- Last idler of a hobby servo; it drives the output gear and carries 0.124 N m at worst, at about 270 rpm, in both directions.
- Runs greased on a fixed 1.2 mm pin. Heights are from the top of the gear below it on that pin, in mm; the roof's pin seat is at 6.5.
- On one side, 6.0 away: a driving pinion of 7 teeth, module 0.4, 22.5°, shift +0.35, between -0.35 and 2.2. The wheel under that pinion ends at -0.35.
- On the opposite side, 6.2 away: the output wheel, 23 teeth, module 0.4, 22.5°, shift -0.1, between 2.4 and 6.3.
- Reductions: 3.29:1 in, 2.875:1 out.
- Damp air. Yearly need: 200,000.

At 0.124 N m the upper teeth push with up to 124 / 1.6 = 77.5 N, friction neglected, so strength comes first here. PA6 with 30% glass is chosen for that, and module 0.4 teeth are coarse enough for it to fill.

The ratios give 23 teeth for the wheel and eight for the pinion above it, injection moulded together. The wheel is 2 mm thick and ends at 2.05 mm, which leaves 0.35 mm under the output wheel. The pinion then runs on to 6.3 mm, so the output wheel bears over its full 3.9 mm face.

Between the pinion's roots, 2.48 mm across, and the 1.23 mm bore there is a wall of about 0.6 mm. A land 2.0 mm across stands 0.1 mm above the teeth and takes the thrust at the roof. The gate sits in a dimple under the wheel, beside the bore, where its stub cannot touch the gear below.

The model, in FreeCAD:

```python
"""Third gear. z = 0 is the wheel's underside, 0.05 above the top of the gear below; hood_z and the heights worked out from it count from the base of the servo's case."""

import math
import FreeCAD as App
import Part
from FreeCAD import Vector

inner_r = 0.3
stages = [(0.2, 9, 48), (0.2, 12, 48), (0.4, 7, 23), (0.4, 8, 23)]
tooth_forms = [(20, 0.35, 0.95, 0.9, 0.05), (20, 0.3, 1, 0.9, 0.04), (22.5, 0.35, 0.9, 0.9, 0.03), (22.5, 0.1, 1, 0.75, 0.03)]
tip_plays = [0.4, 0.25, 0.25, 0.25]  # in modules; the first stage has the deep roots of fine-pitch gears (DIN 58400)
end_float = 0.05
wheel_gap = 0.4
pad_h = 0.1
pad_w = 0.4
faces = [0.9, 1.8, 2, 3.9]
hood_z = 20.4
dish_d, dish_depth = 6.2, 1
second_z = hood_z + pad_h + end_float - dish_depth
third_z = second_z + faces[1] + wheel_gap
output_z = third_z + faces[2] + wheel_gap - end_float
third_top = output_z + faces[3] + 2 * end_float
middle_pin_d = 1.2
pin_play = 0.03
pin_lead_in = 0.15
gate_well_d = 1.3
gate_well_depth = 0.3
third_gate = (1.9, 0)


def polar(r, angle):
    return Vector(r * math.cos(math.radians(angle)), r * math.sin(math.radians(angle)), 0)


def turned(profile):
    """A solid of revolution about Z through points (radius, z), closed along the axis."""
    points = [(0, profile[0][1]), *profile, (0, profile[-1][1]), (0, profile[0][1])]
    outline = Part.makePolygon([Vector(r, 0, z) for r, z in points])
    return Part.Face(outline).revolve(Vector(0, 0, 0), Vector(0, 0, 1), 360)


def cored_hole(d, mouth, bottom, lead, lean=0):
    """A hole from z = mouth to z = bottom, with a lead-in; a deep one narrows by lean for each millimetre."""
    return turned([(d / 2 + lead, mouth), (d / 2, mouth + math.copysign(lead, bottom - mouth)), (d / 2 - lean * abs(bottom - mouth), bottom)])


def gate_well(gate, depth):
    """The dimple round a gear's gate, in its underside."""
    return Part.makeCone(gate_well_d / 2, gate_well_d / 2 - depth / 4, depth, polar(*gate))


def teeth(module, count, pressure_angle, profile_shift, addendum, dedendum, backlash, phase):
    """An involute gear in plan, with round roots; phase is the first tooth's place, in pitches."""
    alpha, pitch_r = math.radians(pressure_angle), module * count / 2
    base_r = pitch_r * math.cos(alpha)
    root_r, tip_r = pitch_r + module * (profile_shift - dedendum), pitch_r + module * (profile_shift + addendum)
    foot_r = max(base_r, root_r + 0.3 * module)
    thickness = module * (math.pi / 2 + 2 * profile_shift * math.tan(alpha)) - backlash

    def half(r):
        roll = math.acos(base_r / r)
        return math.degrees(thickness / (2 * pitch_r) + math.tan(alpha) - alpha - math.tan(roll) + roll)

    flank, step = (foot_r, (foot_r + tip_r) / 2, tip_r), 360 / count
    arcs = []
    for k in range(count):
        at = (k + phase) * step
        arcs.append(Part.Arc(*[polar(r, at - half(r)) for r in flank]))
        arcs.append(Part.Arc(polar(tip_r, at - half(tip_r)), polar(tip_r, at), polar(tip_r, at + half(tip_r))))
        arcs.append(Part.Arc(*[polar(r, at + half(r)) for r in reversed(flank)]))
        arcs.append(Part.Arc(polar(foot_r, at + half(foot_r)), polar(root_r, at + step / 2), polar(foot_r, at + step - half(foot_r))))
    return Part.Face(Part.Wire([arc.toShape() for arc in arcs]))


def pinion_teeth(stage):
    """One tooth lies on the line of centres, in a gap of its wheel."""
    (module, count, _), (angle, shift, addendum, wheel_addendum, _) = stages[stage], tooth_forms[stage]
    return teeth(module, count, angle, shift, addendum, wheel_addendum + tip_plays[stage], 0, count / 2)


def wheel_teeth(stage):
    (module, _, count), (angle, shift, pinion_addendum, addendum, backlash) = stages[stage], tooth_forms[stage]
    return teeth(module, count, angle, -shift, addendum, pinion_addendum + tip_plays[stage], backlash, 0.5)


stage = 2
height = third_top - third_z
pin_d = middle_pin_d
gate = third_gate
well_depth = gate_well_depth
dish = 0

wheel = wheel_teeth(stage).extrude(Vector(0, 0, faces[stage]))
pinion = pinion_teeth(stage + 1).extrude(Vector(0, 0, height - pad_h))
# A plain land takes the thrust off the ends of the teeth
land = Part.makeCylinder(pin_d / 2 + pad_w, height)
gear = wheel.fuse(pinion).fuse(land).removeSplitter()
if dish:
    gear = gear.cut(turned([(dish_d / 2 + inner_r, 0), (dish_d / 2, dish)]))
gear = gear.cut(cored_hole(pin_d + pin_play, dish, height, pin_lead_in))
gear = gear.cut(gate_well(gate, well_depth))

result = gear
Part.show(result)
```
